- Keeps spilt water and 70% ethanol from running through the seam round a shaker's flat top cover.
- Datum: centre of the housing's opening, which is 296 x 347 mm with 2.5 mm corners.
- The cover is a 2 mm sheet that lies inside the opening with a seam of 0.5 mm all round.
- Ten M4 screws hold it, at (±139, 0), (±139, ±134) and (±76, ±163).
- At the six side and two rear screws the cover lands on round stops, 8 mm across and 1.7 mm high, which stand on ribs. At the two front screws it lies over a flat steel rail without stops.
- The gasket goes under the cover and comes off with it for service.
- The middle, within 260 x 310 mm, must stay open for the drive.
- Rooms are at 4 to 40 °C. 2,000 a year.

Most of the seam has nothing beneath it to squeeze a gasket against, so this one seals by its edge. It is cut 0.3 mm larger than the opening on every side, at 296.6 x 347.6 mm, and presses on the housing's wall just under the seam. Bonding it to the cover holds it in place and lets it lift off with the cover.

EPDM sheet stands water and ethanol. A steel-rule die cuts the outline, the window and all ten holes in one stroke.

The sheet is 2 mm thick, so the 1.7 mm stops squeeze it by 0.3 mm on the ribs. The holes are 8.6 mm across and clear the stops. At the front the rail has no stops: on rubber alone, screws tightened like the others crush it and bow the cover. So the cover's designer is asked for a steel spacer at each front hole, 8 mm across and 1.7 mm high with a 4.5 mm bore. With it these screws too tighten on metal and squeeze the sheet by the same 0.3 mm, and the gasket's holes clear it as they clear the stops. The spacers are glued to the cover, or they could drop into the housing when it comes off. The cover must not be screwed down without them.

The window of 262 x 313 mm leaves the drive its room and a frame about 17 mm wide. Inside the front and rear holes 2.2 mm of rubber remains, more than the sheet's thickness. A frame 1 mm narrower leaves only 1.2 mm there, and so thin a strip tears easily in cutting and handling. A frame 1 mm wider leaves 3.2 mm, but its window is just the 260 mm that the drive needs, with nothing to spare for errors in cutting and bonding.

The part in OpenSCAD (millimetres):

```openscad
// Cover gasket. Bonded under the cover, it closes the seam; its edge presses on the wall.

$fn = 96;

WALL = 4.5;
HOUSING_W = 305;
HOUSING_L = 356;
HOUSING_Y = 26;
SIDE_SCREWS = [for (a = [-1, 1], k = [-1, 0, 1]) [139 * a, HOUSING_Y + 134 * k]];
FRONT_SCREWS = [for (a = [-1, 1]) [76 * a, HOUSING_Y - 163]];
REAR_SCREWS = [for (p = FRONT_SCREWS) [p[0], 2 * HOUSING_Y - p[1]]];
COVER_SCREWS = concat(SIDE_SCREWS, REAR_SCREWS, FRONT_SCREWS);
GASKET_T = 2;
GASKET_W = 17;  // leaves 2.2 inside the front and rear holes
GASKET_LIP = 0.3;
GASKET_HOLE = 8.6;  // clears the stops, and at the front the cover's spacers

w = HOUSING_W - 2 * WALL;
l = HOUSING_L - 2 * WALL;

module rounded_rectangle(width, length, r) {
    offset(r = r)
        square([width - 2 * r, length - 2 * r], center = true);
}

module gasket() {
    linear_extrude(height = GASKET_T)
        difference() {
            rounded_rectangle(w + 2 * GASKET_LIP, l + 2 * GASKET_LIP, 2.5 + GASKET_LIP);
            rounded_rectangle(w - 2 * GASKET_W, l - 2 * GASKET_W, 3);
            for (p = COVER_SCREWS)
                translate([p[0], p[1] - HOUSING_Y])
                    circle(d = GASKET_HOLE);
        }
}

gasket();
```
